Right half of a robot's greased drive case, x 0 to 6.5; one a year. Datum: floor under the steering pivot; y rear, z up.

- Left half: screw pilots at (y 52.5, z 25.5), (69.7, 6.5); 2 mm pegs at (16.8, 17.6), (49.5, 3.8); fixed 2.5 pins at (61, 38), (69.1, 34).
- FA-130 motor: 25 × 20.1 wide × 15.1, front y 44, axis z 9.85; 6.3 pinion; tags on top at x 3.2, y 21.6, up to z 19.6.
- Worm shaft: z 16.5; 9 mm gear, 8 mm worm; 4 mm bushes, 5 mm flanges, thrust faces y 47.2 and 64.2, 3.6 N.
- Axle: 2.5, at (60, 8); 11 mm gear.
- Switch: lever 3.7 to each side, cam radius 8.5; leaf 9.6 wide, foot y 71.2, screws x 2.6, z 21.2.
- Frame: underside z 10.6; window for the case 13.4 wide, y 14.4 to 73.7, opened to 21 for the motor from y 18.7 to 44.3; screws x 3.3, y 11.7 and 76.5.
- Plough: ends y 15; its pocket for the front tongue is 13.4 wide, 2.5 deep from z 10.6, and starts at y 8.7 with 1.6 corners.
- Cell holder above: 13 degree slope, screw x 3.3, y 46.7, z 27.5; ends y 55.1.

Everything that turns lengthwise lies in the parting plane, so this half is a tray of half-round pockets. One a year doesn't pay for a mould. I print it in ABS on its outer face, pockets up, and drill the cross holes.

The motor is wider than the case, so the sides stay open there. A floor and a roof hold its flats, and half seats take its bosses. The bush seats are 4.1 for 4.0, so the case screws can't squeeze a bush onto its shaft.

The half must slide on over pins and axle, so those holes are 2.6. The pin at (61, 38) locates it. The pegs only stop it turning: their slots, 2.6 × 2.2, point at that pin and forgive errors in distance.

The case screws' heads are sunk 3, so a 9.5 screw ends inside the left half. A tongue at each end takes the frame's screws. The switch room opens to the rear, so the leaf goes in last.

The model, in CadQuery:

```python
"""Gearbox right."""

from math import cos, radians, tan
import cadquery as cq

washer_t = 0.3
tapper_pilot = 1.7
tapper_clear = 2.4
seat_d, seat_land = 4.1, 0.15  # countersink of the ISO 7050 ST2.2 tapping screws
tapper_short = 6.5
pilot_depth = 5.5
play, lead_in = 0.2, 0.3  # between printed pieces; chamfer of their seats
run_bore = 2.6
bush_d, bush_l, bush_flange_d, bush_flange_t = 4, 3, 5, 0.6  # the worm shaft's two bearings
motor_shaft_d = 2
slip = 0.1
nose_off = 0.2
beam_top = 10.3
chassis_z = beam_top + washer_t  # the frame's underside
step_top = 16.3
deck_rear = 14.4
rear_beam_l = 6.5
front_mount_y, mount_x = 11.7, 3.3
plough_rear = 15
slope = 13
holder_y = -2
holder_at = cq.Location((0, holder_y, step_top), (1, 0, 0), slope)
rear_screw_u = 50
module = 0.5
pinion_teeth = 10
pinion_shift = 0.3
lay_teeth = 16
axle_teeth = 20
axle_gear_w = 4
gear_hub_d = 5
axle_hub_l = 2
worm_pitch_d = 7
worm_l = 7
worm_boss_l = 0.5
wheelbase = 60
tyre_d = 16
spur_centres = 6.65
axle_z = tyre_d / 2
lay_z = axle_z + (axle_teeth * module + worm_pitch_d) / 2
motor_z = lay_z - spur_centres
motor_y = 44
motor_l = 25
motor_h = 15.1
motor_nose, motor_tail = (6.15, 1.7), (10, 2.3)  # diameter and length of its two bosses
tag_x = 3.2
gear_room_y, pinion_room_l, lay_room_l = 47.2, 8.5, 6
case_x, case_floor, case_front, case_rear, case_roof = 6.5, 1.2, deck_rear + play, 73.5, 18.7
bulkhead_top, cab_front, cab_top, tongue_t, tongue_l = 20, 55.4, 44, 2.5, 5.7
rear_mount_y, rear_tongue_t = case_rear + 3, 4
case_screws, case_screw_sink = [(52.5, 25.5), (69.7, 6.5)], 3
case_pegs = [(16.8, 17.6), (49.5, 3.8)]
peg_d = 2
peg_slot_l, peg_slot_depth = 2.6, 2.5  # in the right half
lever_y = 61
lever_z = 38
lever_x = -3.7
cam_hub_r = 2.8
cam_room_top = 42.8
cam_room_x = play - lever_x
leaf_t = 0.3
leaf_w = 9.6
leaf_lean = 5
leaf_y = 71.2
leaf_z = 21.2
leaf_screw_x = 2.6
leaf_tag = 4.9
leaf_eye = 3.5
leaf_knee = 3.2
contact_d = 2.5
contact_z = 34
contact_y = leaf_y + leaf_t / 2 - (contact_z - leaf_z - leaf_knee) * tan(radians(leaf_lean)) - (leaf_t + contact_d) / 2 / cos(radians(leaf_lean))
UP = (0, 0, 1)
LEFT = (-1, 0, 0)
RIGHT = (1, 0, 0)
FRONT = (0, -1, 0)
REAR = (0, 1, 0)


def block(xs, ys, zs):
    """A square pocket, or a pad, between pairs of limits."""
    centre = tuple(sum(pair) / 2 for pair in (xs, ys, zs))
    return cq.Workplane("XY", origin=centre).box(*(abs(b - a) for a, b in (xs, ys, zs)))


def bore(at, along, d, depth):
    """A round pocket, or a boss, from a point along a direction."""
    return cq.Solid.makeCylinder(d / 2, depth, cq.Vector(at), cq.Vector(along))


def mouth(at, along, d, size=lead_in):
    """The lead-in chamfer of a bore that starts at a point."""
    return cq.Solid.makeCone(d / 2 + size, d / 2 - size, 2 * size, cq.Vector(at), cq.Vector(along))


def screw_seat(at, along, depth, sunk):
    """Clearance hole and 90 degree seat for an ISO 7050 screw whose head's top lies at a point."""
    r, head = tapper_clear / 2, seat_d / 2
    section = [(0, -sunk), (head, -sunk), (head, seat_land), (r, seat_land + head - r), (r, depth), (0, depth)]
    seat = cq.Workplane("XZ").polyline(section).close().revolve(360, (0, 0, 0), (0, 1, 0))
    return seat.val().moved(cq.Location(cq.Plane(at, FRONT, along)))


def in_holder(x, u, w):
    return (holder_at * cq.Location((x, u, w))).toTuple()[0]


def slope_z(y):
    """Height of the holder's underside."""
    return step_top + (y - holder_y) * tan(radians(slope))


def tip_d(teeth, shift=0):
    return module * (teeth + 2 + 2 * shift)


bush_ys = (gear_room_y, wheelbase + worm_l / 2 + worm_boss_l + play)  # the two thrust faces


def case_half(hand):
    """What both halves share; hand is 1 for the right one and -1 for the left."""
    tongue_z, motor_back, gears_y = chassis_z - tongue_t, motor_y - motor_l, motor_y + 0.1
    rear_tongue_z, rear_end = chassis_z - rear_tongue_t, case_rear + play + rear_beam_l
    half, out = (0, hand * case_x), (hand, 0, 0)
    side = [(plough_rear + play, case_floor), (case_rear - 3, case_floor), (case_rear, case_floor + 3), (case_rear, rear_tongue_z), (rear_end, rear_tongue_z),
            (rear_end, chassis_z), (case_rear, chassis_z), (case_rear, cab_top - 1), (case_rear - 1, cab_top), (cab_front, cab_top),
            (cab_front, slope_z(cab_front)), (gears_y, slope_z(gears_y)), (gears_y, case_roof), (motor_back + 7, case_roof), (motor_back + 5.7, bulkhead_top),
            (case_front, bulkhead_top), (case_front, chassis_z), (case_front - tongue_l, chassis_z), (case_front - tongue_l, tongue_z), (plough_rear + play, tongue_z)]
    tongue_corner = (hand * case_x, case_front - tongue_l, chassis_z - tongue_t / 2)
    hub_room = axle_gear_w / 2 + axle_hub_l + 0.3
    foot, knee, deep = leaf_z - leaf_tag - 0.3, leaf_z + leaf_knee - 0.5, contact_y - contact_d / 2 - 0.6
    room = [(case_rear, foot), (leaf_y - 1, foot), (leaf_y - 1, leaf_z - leaf_eye + 1), (leaf_y, leaf_z - leaf_eye + 1), (leaf_y, knee),
            (deep, contact_z - contact_d), (deep, lever_z), (case_rear, lever_z)]
    return (
        cq.Workplane("YZ").polyline(side).close().extrude(hand * case_x)
        .edges(cq.selectors.NearestToPointSelector(tongue_corner)).chamfer(1)
        # Motor bay: the flats of the can lie between floor and roof, its bosses in half seats
        .cut(block(half, (motor_back - 0.1, gears_y), (motor_z - motor_h / 2 - 0.1, motor_z + motor_h / 2 + 0.1)))
        .cut(block((0, hand * (tag_x + 1.6)), (motor_back + 0.8, motor_back + 5.6), (motor_z, bulkhead_top)))
        .cut(bore((0, motor_back, motor_z), FRONT, motor_tail[0] + play, motor_tail[1] + play))
        .cut(bore((0, motor_back, motor_z), FRONT, motor_shaft_d + 1, motor_back - case_front))
        .cut(bore((0, motor_y, motor_z), REAR, motor_nose[0] + slip / 2, gear_room_y - motor_y))
        # Rooms of the gears, which run in grease
        .cut(bore((0, gear_room_y, motor_z), REAR, tip_d(pinion_teeth, pinion_shift) + 1, pinion_room_l))
        .cut(bore((0, gear_room_y, lay_z), REAR, tip_d(lay_teeth) + 1, lay_room_l))
        .cut(bore((0, gear_room_y, lay_z), REAR, worm_pitch_d + 2 * module + 0.8, wheelbase + worm_l / 2 + worm_boss_l - gear_room_y))
        .cut(bore((0, wheelbase, axle_z), out, tip_d(axle_teeth) + 0.7, axle_gear_w / 2 + 0.5))
        .cut(bore((0, wheelbase, axle_z), out, gear_hub_d + 1, hub_room))
        .cut(bore((0, wheelbase, axle_z), out, run_bore, case_x))
        .cut(mouth((hand * hub_room, wheelbase, axle_z), out, run_bore))
        # Half seats of the two bushes, which also key the halves to each other; they leave room, so that the screws cannot squeeze a bush onto its journal
        .cut(bore((0, gears_y, lay_z), REAR, bush_d + slip, bush_ys[1] + bush_l + 0.5 - gears_y))
        .cut(bore((0, bush_ys[0] - bush_flange_t, lay_z), REAR, bush_flange_d + play, bush_ys[1] - bush_ys[0] + 2 * bush_flange_t))
        # Room of the switch, open to the rear; the leaf's foot is screwed to its floor, which falls away under the tag and the blade
        .cut(block((0, hand * cam_room_x), (lever_y - cam_hub_r - play, case_rear), (lever_z - cam_hub_r - play, cam_room_top)))
        .cut(cq.Workplane("YZ").polyline(room).close().extrude(hand * (leaf_w / 2 + play)))
        .cut(bore((hand * leaf_screw_x, leaf_y, leaf_z), FRONT, tapper_pilot, tapper_short + play))
        # Screws to the chassis from below, and from the holder above
        .cut(bore((hand * mount_x, front_mount_y, tongue_z), UP, tapper_clear, tongue_t))
        .cut(screw_seat((hand * mount_x, rear_mount_y, rear_tongue_z), UP, rear_tongue_t, 1))
        .cut(bore(in_holder(hand * mount_x, rear_screw_u, 0), cq.Plane(holder_at).zDir * -1, tapper_pilot, pilot_depth))
    )


case = case_half(1)
# This half slides off the switch's two pins
for x, y, z in ((cam_room_x, lever_y, lever_z), (leaf_w / 2 + play, contact_y, contact_z)):
    case = case.cut(bore((0, y, z), RIGHT, run_bore, case_x)).cut(mouth((x, y, z), RIGHT, run_bore, nose_off))
for y, z in case_screws:
    case = case.cut(screw_seat((case_x - case_screw_sink, y, z), LEFT, case_x, case_screw_sink))
# The lever pin locates this half; the pegs only keep it from turning, in slots that point at that pin
for y, z in case_pegs:
    slot = (
        cq.Workplane(cq.Plane((0, y, z), (0, lever_y - y, lever_z - z), RIGHT))
        .slot2D(peg_slot_l, peg_d + play)
        .extrude(peg_slot_depth)
    )
    reach = peg_slot_l / 2
    rim = cq.selectors.BoxSelector((-0.1, y - reach, z - reach), (0.1, y + reach, z + reach))
    case = case.cut(slot).edges(rim).chamfer(lead_in)

result = case
```
